- Locks a saw's rip fence: a hand lever turns this part, which presses on the side of a steel guide rail.
- It turns with a pin 8 mm in diameter, whose axis lies 14 mm from the rail's face. The pin's ends run in the fence's saddle.
- Two M6 screws with brass pads stand in the saddle on the rail's other side. The rail is clamped between them and this part, and turning them in sets the bite.
- The saddle leaves a gap 40 mm wide along the pin. A plate lies 14.5 mm below the pin's axis, and the roof is 19.4 mm above it.
- The lever is an M8 rod, square to the pin. Locked, it points 30° below the horizontal, away from the rail, against a stop. It opens 80° upwards.
- It must stay locked under vibration, and free the rail by at least 0.5 mm when open.
- Hand force: 50 N, 97 mm from the pin.
- Wood dust, no lubrication. 600 a year.

The lock must hold without a latch, so the cam is a plain eccentric whose high side goes 6° past centre before the lever meets its stop. Vibration then drives it towards the stop.

The throw is 1 mm on a diameter of 26 mm. The high side reaches 14 mm from the pin, just to the rail, so the bite must be set with the two pad screws. 80° of lever draws the surface back by 0.7 mm, which leaves up to 0.2 mm for this bite. The steepest slope is about 1 in 14, less than a friction of 0.15, so the cam also holds before it reaches centre. Opened, it still clears the plate below by 0.5 mm.

With that friction, 50 N x 97 mm / (0.15 x (14 + 4) mm) gives up to 1.8 kN on the rail. The cam is 39 mm wide and spreads this to 46 N/mm.

A round eccentric needs no turning: it is sawn from bright 26 mm bar of free-cutting steel, and the pin's hole is reamed off centre. The M8 thread runs through to this hole, so the lever's tip also grips the pin.

CAD program (CadQuery, mm):

```python
"""Rip cam."""

import math
import cadquery as cq

RIP_CAM_D = 26
RIP_THROW = 1
RIP_CAM_W = 39
RIP_LEVER_DROOP = 30
RIP_PAST = 6


def polar(radius, angle, centre=(0, 0)):
    return centre[0] + radius * math.cos(math.radians(angle)), centre[1] + radius * math.sin(math.radians(angle))


CAM_CENTRE = polar(RIP_THROW, 180 + RIP_LEVER_DROOP - RIP_PAST)


def make_rip_cam():
    """An eccentric with its lever along +x; locked, its high side has gone past centre on the rail."""
    return (
        cq.Workplane("XZ")
        .pushPoints([CAM_CENTRE])
        .circle(RIP_CAM_D / 2)
        .extrude(RIP_CAM_W / 2, both=True)
        .cut(cq.Workplane("XZ").circle(8.05 / 2).extrude(RIP_CAM_W, both=True))
        .cut(cq.Workplane("YZ").circle(8 / 2).extrude(RIP_CAM_D))
    )


result = make_rip_cam()
```
